A servo motor drives the elbow of a robot arm through a separate shaft, and this part joins the two in line, at up to 3,000 rpm and 66 N m peak, and holds both endwise. Along the axis from the motor's face, the 32 mm motor shaft ends at 58 mm and has a 10 mm wide key from 16 to 56; the driven shaft, also 32 mm, begins at 60 mm with a 10 mm key from 61.5 to 97.5, and both keys stand 3 mm proud. The driven shaft has no bearing of its own: its far end is keyed into the input of the elbow's reducer. A turning tube of 40 mm diameter crosses at right angles, its centre 118 mm from the motor's face and 55 mm off the axis, and must not be touched; we build 300 robots a year, with one of these in each.

The driven shaft has no bearings that a rigid joint could fight, and both shafts have the same diameter and key width, so a plain rigid sleeve does the job. At 90 mm long, starting 12 mm from the motor's face, it covers 46 mm of one shaft and 42 mm of the other, and both keys entirely.

One keyway is broached right through, which keeps the two keys in line. The peak torque puts 66 / 0.016 = 4.1 kN on a key flank of 3 × 26 mm, or 53 MPa, which is easy for C45.

The outside is 50 mm. That leaves 5.7 mm of wall above the keyway, and at least 55 − 20 − 25 = 10 mm to the crossing tube. Two M8 set screws opposite the keyway, 22 and 68 mm from the motor end, hold one shaft each. The sleeve is turned from bar, parted off, broached, tapped and blackened.

The model, in CadQuery:

```python
"""A3 coupling. z = 0 is its motor end, 12 mm from the motor's face, and z points toward the driven shaft."""

import cadquery as cq

MOTOR_SHAFT = 32
KEY_WIDTH, KEY_HEIGHT, KEY_SEAT = 10, 8, 5
COUPLING_D, COUPLING_LENGTH = 50, 90
SCREW_D, SCREW_DEPTH = 8, 11
COUPLING_SCREWS = [(0, z) for z in (22, 68)]

keyway_top = MOTOR_SHAFT / 2 - KEY_SEAT + KEY_HEIGHT + 0.3

coupling = (
    cq.Workplane("XY")
    .circle(COUPLING_D / 2)
    .extrude(COUPLING_LENGTH)
    .edges("%CIRCLE")
    .chamfer(1)
)

bore = cq.Workplane("XY").circle(MOTOR_SHAFT / 2).extrude(COUPLING_LENGTH)
coupling = coupling.cut(bore).edges(cq.selectors.RadiusNthSelector(0)).chamfer(0.5)

keyway = cq.Workplane("XY").box(
    keyway_top, KEY_WIDTH, COUPLING_LENGTH, centered=(False, True, False)
)

screws = (
    cq.Workplane("YZ", origin=(-COUPLING_D / 2, 0, 0))
    .pushPoints(COUPLING_SCREWS)
    .circle(SCREW_D / 2)
    .extrude(SCREW_DEPTH)
)

result = coupling.cut(keyway).cut(screws)
```
